The short-circuit magnet of a miniature circuit breaker needs a path to return its flux round the outside of the coil, and a frame to hold its fixed core. From the coil's upright axis and mid-height, the coil is 10.5 mm in diameter and 20.2 mm high; the core is pressed in from below by a 4.46 mm neck, with its shoulder 10.4 mm above mid-height, and a 7.5 mm tube with the plunger inside passes out at the bottom, while both coil ends leave to the rear. Case ribs stand 11.7 mm above and below, 5.65 mm behind and 7.3 mm ahead, between side walls 15.2 mm apart; the coil gives 625 ampere-turns at 50 A, where the magnet must trip at once, and far more in a short circuit, over a 3 mm gap between 6 mm poles, the air is at -5 to 40 °C, and the yearly need is 600,000.

Flux has to get from the core's top to the plunger's lower end, and the coil's ends need an open rear. A C-shaped strip does both: two arms and a front wall, pierced and bent in one die from mild steel, which is magnetically soft and cheap.

The strip is 14.9 mm wide, nearly the full space between the walls, so 1.2 mm of thickness is enough. At 625 ampere-turns the gap sees about 0.26 T, and the strip 0.26 × 28 / 17.9 = 0.41 T, far from saturation. A short circuit does saturate it, but the pull is by then several times as strong.

The arms are 20.8 mm apart inside, which leaves the coil 0.3 mm at each end. The upper hole is 4.4 mm, 0.06 mm under the core's neck, so the core holds by its press fit. The lower hole is 7.6 mm and lets the tube through with little added air gap. Behind it 1.7 mm of metal remains, more than the strip's thickness, so the edge does not tear in piercing. Zinc plating protects the steel.

CAD program (OpenSCAD, mm):

```openscad
// Yoke. Its origin is the rear end of the lower arm, at mid-thickness: 5.5 mm behind
// the coil's axis and 11 mm below its mid-height. Forward is -Y, up is +Z.
// COIL, YOKE_U and YOKE_Z count forward from the rail's face and up from the case's bottom.

$fn = 96;

COIL = [34, 32];
YOKE_U = [28.5, 40.6];
YOKE_Z = [21, 43];
YOKE_T = 1.2;
YOKE_R = 0.9;
YOKE_W = 14.9;
TUBE_D = 7.5;
CORE_NECK = 4.4;

depth = YOKE_U[1] - YOKE_U[0];
height = YOKE_Z[1] - YOKE_Z[0];

// Area within the bends' centres, running out past the open side.
module core() {
    bend = YOKE_R + YOKE_T / 2;
    translate([-depth, bend])
        square([2 * depth - bend, height - 2 * bend]);
}

// Side outline of the bent strip, with its origin where the centre line starts.
module outline() {
    intersection() {
        difference() {
            offset(r = YOKE_R + YOKE_T) core();
            offset(r = YOKE_R) core();
        }
        translate([0, -YOKE_T])
            square([depth + YOKE_T, height + 2 * YOKE_T]);
    }
}

difference() {
    rotate([90, 0, -90])
        linear_extrude(height = YOKE_W, center = true)
            outline();
    for (hole = [[0, TUBE_D + 0.1], [height, CORE_NECK]])
        translate([0, YOKE_U[0] - COIL[0], hole[0]])
            cylinder(d = hole[1], h = 2 * YOKE_T, center = true);
}
```
